The deck of a slope mower hangs on four bell cranks cut from 8 mm plate, and each needs a hub that carries it on a fixed 16 mm pin, through two flanged bronze bushes 20 mm outside and 12 mm long. The hub sits in a 30.2 mm hole in the plate and extends towards the middle of the machine; measured that way from the plate's outer face, the deck's link pulls in a plane at 16 mm and the lifting bar in one at 25 mm, with up to 3,000 N. The crank swings slowly through 48 degrees in dust and wet, and 2,400 hubs are needed a year.

Both pulls lie inboard of the plate, so bushes within the plate's thickness would be overhung and wear at their edges. A hub 34 mm long puts the bushes' middles 6 and 28 mm from the plate's outer face, and both load planes fall between them. From the lifting bar alone the inner bush takes 3,000 × 19 / 22 = 2.6 kN, which is 13.5 MPa on its 16 × 12 mm.

The part is turned from S235 bar, which welds well to the crank. A spigot 30 mm in diameter and 8 mm long centres it in the plate, and the shoulder to the 36 mm body sets its depth and squareness. The 20 mm bore runs straight through and is reamed after welding, because the heat would distort a finished seat. The walls are 5 mm at the spigot and 8 mm in the body.

CAD program (CadQuery, mm):

```python
"""Crank hub."""

import cadquery as cq

CRANK_T = 8
CRANK_HUB_D = 36
CRANK_HUB = 34
CRANK_SPIGOT = 30

PIVOT_BUSH_D = 20
bore = PIVOT_BUSH_D
outside = CRANK_HUB_D
length = CRANK_HUB
spigot = CRANK_SPIGOT
spigot_length = CRANK_T
edge = 0.5

a, b, c = bore / 2, outside / 2, spigot / 2

result = (
    cq.Workplane("XZ")
    .polyline([
        (a + edge, 0),
        (c - edge, 0),
        (c, edge),
        (c, spigot_length),
        (b, spigot_length),
        (b, length - edge),
        (b - edge, length),
        (a + edge, length),
        (a, length - edge),
        (a, edge),
    ])
    .close()
    .revolve(360, (0, 0, 0), (0, 1, 0))
)
```
